One control cable closes four prosthetic fingers, and each finger must be able to stop on the object while the others go on. This part shares the pull equally among them.

It turns on a 5.6 mm pin in a fork with an 8.6 mm gap, and the cable draws that fork rearward with up to 100 N. From the pin's axis at the start of the stroke, the finger lines leave the palm's front wall at 24 and 9 mm on the thumb's side and 10 mm on the other, all 22 mm ahead, and at 27 mm on the other side, 14 mm ahead. They are 1 mm braided polyethylene; index and middle finger can share one line, and so can ring and little finger. A column in the palm limits you to 23 mm from the axis on the thumb's side. The fork allows 30° of tilt each way. Thirty are needed a year.

Equal shares from one pull need a balance. Since two fingers can share a line, one beam is enough: each line makes a U-turn through one end and slides there, so both its fingers get the same tension, friction aside. With 100 N at the pin, each end takes 50 N and each strand 25 N.

The arms are 14 mm long, and the whole beam of 38.8 mm stays inside the column's limit. A 30° tilt lets one end run 14 mm ahead of the other. The line turns in a curved 2.2 mm channel of 3 mm radius, with chamfered mouths, so it meets no sharp corner.

At the pin the beam is 10.8 mm deep and 8 mm thick, less a 5.9 mm bore. The moment there is 50 x 14 = 700 N mm, which gives about 5 MPa. It is printed solid in PLA and flat, so that it bends along the layers.

CAD program (build123d, mm):

```python
"""Whippletree. A balance beam on the fork's pin. One line runs from index to middle finger through one end, and one from ring to little finger through the other."""

from build123d import *

PLAY, LEAD_IN = 0.3, 0.5  # the pin's play in its bore, and the chamfer at the line's mouths; the chamfer on the beam's edges and at the pin's bore
TONGUE_WIDTH = 8
LINE_WAY = 2.2
PIN_D = 5.6
PIN_BORE = PIN_D + PLAY
TREE_ARM = 14
TREE_R = 5.4
TREE_EYE_R = 3


def mouth(at, into, d, size=LEAD_IN):
    """The lead-in chamfer of a hole of diameter d."""
    return Solid.make_cone(d / 2 + size, d / 2, size, Plane(at, z_dir=into))


with BuildPart() as part:
    with BuildSketch():
        SlotCenterToCenter(2 * TREE_ARM, 2 * TREE_R, rotation=90)
        Rectangle(TREE_R, 2 * (TREE_ARM + TREE_R), align=(Align.MAX, Align.CENTER))
    extrude(amount=TONGUE_WIDTH / 2, both=True)
    chamfer(part.edges().filter_by(Axis.Z, reverse=True), LEAD_IN)
    Hole(PIN_BORE / 2)
    add([mouth((0, 0, side * TONGUE_WIDTH / 2), (0, 0, -side), PIN_BORE) for side in (1, -1)], mode=Mode.SUBTRACT)
    for y in (TREE_ARM, -TREE_ARM):
        with BuildLine():
            turn = ThreePointArc((0, y - TREE_EYE_R), (TREE_EYE_R, y), (0, y + TREE_EYE_R))
            for end in (turn @ 0, turn @ 1):
                Line(end, end - (2 * TREE_R, 0))
        with BuildSketch(Plane.YZ.offset(-2 * TREE_R)):
            with Locations((y - TREE_EYE_R, 0)):
                Circle(LINE_WAY / 2)
        sweep(mode=Mode.SUBTRACT)
        add([mouth((-TREE_R, y + side * TREE_EYE_R, 0), (1, 0, 0), LINE_WAY, PLAY) for side in (1, -1)], mode=Mode.SUBTRACT)

result = part.part
```
